- Job: the suction cup at the end of a take-out robot's gripper. It seals on a moulded part, draws it up and carries it.
- Datum: the flat shoulder of the robot's adapter, on which the cup seats.
- Adapter, below the datum and on the cup's axis: stem 9.2 mm in diameter from 0 to 3.5 mm; head 11.5 mm in diameter from 3.5 to 7 mm, with a square back; 2.5 mm air bore right through.
- Room: 25 mm in diameter and 27 mm below the datum.
- Part: smooth and dry, with a 25 mm flat spot, sloping up to 10 degrees.
- Load: 0.48 kg at 60 kPa below ambient, drawn up at least 8 mm by the cup itself.
- If the part sticks, the cup lets go of it and stays on the adapter.
- Surroundings: 60 °C, release oil on the adapter.
- Fitted by hand; 50,000 a year.

Lifting 8 mm within 27 mm of height sets the shape: one fold, 8 mm above the lip, between steep cones at 39 and 43 degrees. The cup is 23.5 mm high.

The 13 mm waist bore gives 133 mm² x 0.06 MPa = 8.0 N of upward pull. The load takes 4.7 N and the rest bends the rubber, so the cones are only 1.1 mm thick above the fold and 0.9 mm below it. A groove under the neck lets the upper cone run further in.

Compression-moulded nitrile stands the oil and makes the cup in one piece. Oil also rules out a plain friction fit. The 8.5 mm collar stretches 8% on the stem and closes behind the head, which sits in an 11.5 mm pocket. The collar's back slopes 15 degrees, so the head's edge presses into it and holds the neck face on the shoulder.

The lip is 22 mm across, to fit the flat spot, and thins to 0.5 mm at the rim to follow the part.

The model, in OpenSCAD:

```openscad
// Cup 20.

$fn = 96;

LIP_EDGE = 0.5;  // thickness of the lip at its rim
LIP_WALL = 0.85;  // just inside the flat ring that meets the work first; a thinner lip would not fill
NECK_EDGE_R = 0.5;
BORE_R = 0.5;  // every edge of the bore; at the mouth it leads the adapter in
CEILING_R = 0.8;
COLLAR_SLOPE = 15;  // back of the socket's collar: it catches the adapter's head, yet rides over the mould's pin
POCKET_R = 1;  // where that slope meets the pocket's wall

// The neck's bore: a collar that stretches over the adapter's stem, and behind it a pocket for the head.
mouth_d = 8.5;
collar_length = 3.5;
pocket_d = 11.5;
socket_depth = 7;  // from the neck face to the pocket's floor

// The cup's axis is z, every z is a height above the lip, and angles rise from the lip's plane.
height = 23.5;
neck_d = 15.5;
neck_length = 8;
groove_r = 1.2;  // root of the upper cone
upper_angle = 43;
fold_d = 22.5;
fold_z = 8;
fold_r = 1.3;
lower_angle = 39;
waist_r = 0.6;
waist_bore = 13;
lip_d = 22;
lip_angle = 42;  // back of the lip
seal_angle = 41;  // sealing face: flatter, so that the lip thins toward its rim
throat_d = 5.5;  // from the socket into the chamber
upper_wall = 1.1;
lower_wall = 0.9;
chamber_r = 1;  // inside the fold, where the wall is the bellows' hinge
ceiling_z = 13.5;
shoulder_angle = 45;
shoulder_r = 1;

// A face of the wall's section: a line through (r, z) at an angle, moved to its left by offset.
function cone(r, z, angle, offset = 0) =
    [[r, z] + offset * [-sin(angle), cos(angle)], [cos(angle), sin(angle)]];

function upright(d) = cone(d / 2, 0, 90);

function flat(z) = cone(0, z, 0);

// Where two faces meet: x is the radius, y the height.
function corner(first, second) =
    first[0] + first[1] * cross(second[0] - first[0], second[1]) / cross(first[1], second[1]);

function lower_cone(depth = 0) =
    cone(fold_d / 2 - fold_r, fold_z, lower_angle, depth - fold_r);

function upper_cone(depth = 0) =
    cone(fold_d / 2 - fold_r, fold_z, -upper_angle, fold_r - depth);

// Points of the arc that rounds corner b, on the way from a to c.
function rounded(a, b, c, r) =
    r == 0 ? [b] :
    let (
        way = (b - a) / norm(b - a),
        next = c - b,
        turn = atan2(cross(way, next), way * next),
        side = sign(turn),
        centre = b - way * r * tan(abs(turn) / 2) + side * r * [-way[1], way[0]],
        heading = atan2(way[1], way[0]),
        steps = max(2, ceil(abs(turn) * $fn / 360))
    )
    [for (i = [0 : steps])
        let (h = heading + turn * i / steps)
        centre + side * r * [sin(h), -cos(h)]];

// Faces from the lip's rim up to the neck, each with the radius that blends it into the next.
outside = [
    [upright(lip_d), 0],
    [cone(lip_d / 2, LIP_EDGE, -lip_angle), waist_r],
    [lower_cone(), fold_r],
    [upper_cone(), groove_r],
    [cone(neck_d / 2, height - neck_length, shoulder_angle), shoulder_r],
    [upright(neck_d), NECK_EDGE_R],
];

// Faces from the neck face down the stepped bore, round the chamber and out along the sealing face.
land = (LIP_WALL - LIP_EDGE * cos(lip_angle)) / sin(lip_angle);
inside = [
    [flat(height), BORE_R],
    [upright(mouth_d), BORE_R],
    [cone(mouth_d / 2, height - collar_length, -COLLAR_SLOPE), POCKET_R],
    [upright(pocket_d), BORE_R],
    [flat(height - socket_depth), BORE_R],
    [upright(throat_d), BORE_R],
    [flat(ceiling_z), CEILING_R],
    [upper_cone(upper_wall), chamber_r],
    [lower_cone(lower_wall), BORE_R],
    [upright(waist_bore), BORE_R],
    [cone(lip_d / 2 - land, 0, -seal_angle), 0],
    [flat(0), 0],
];

faces = concat(outside, inside);
count = len(faces);
corners = [for (i = [0 : count - 1]) corner(faces[i][0], faces[(i + 1) % count][0])];

module cup() {
    rotate_extrude()
        polygon([
            for (i = [0 : count - 1])
                each rounded(
                    corners[(i + count - 1) % count],
                    corners[i],
                    corners[(i + 1) % count],
                    faces[i][1]
                )
        ]);
}

cup();
```
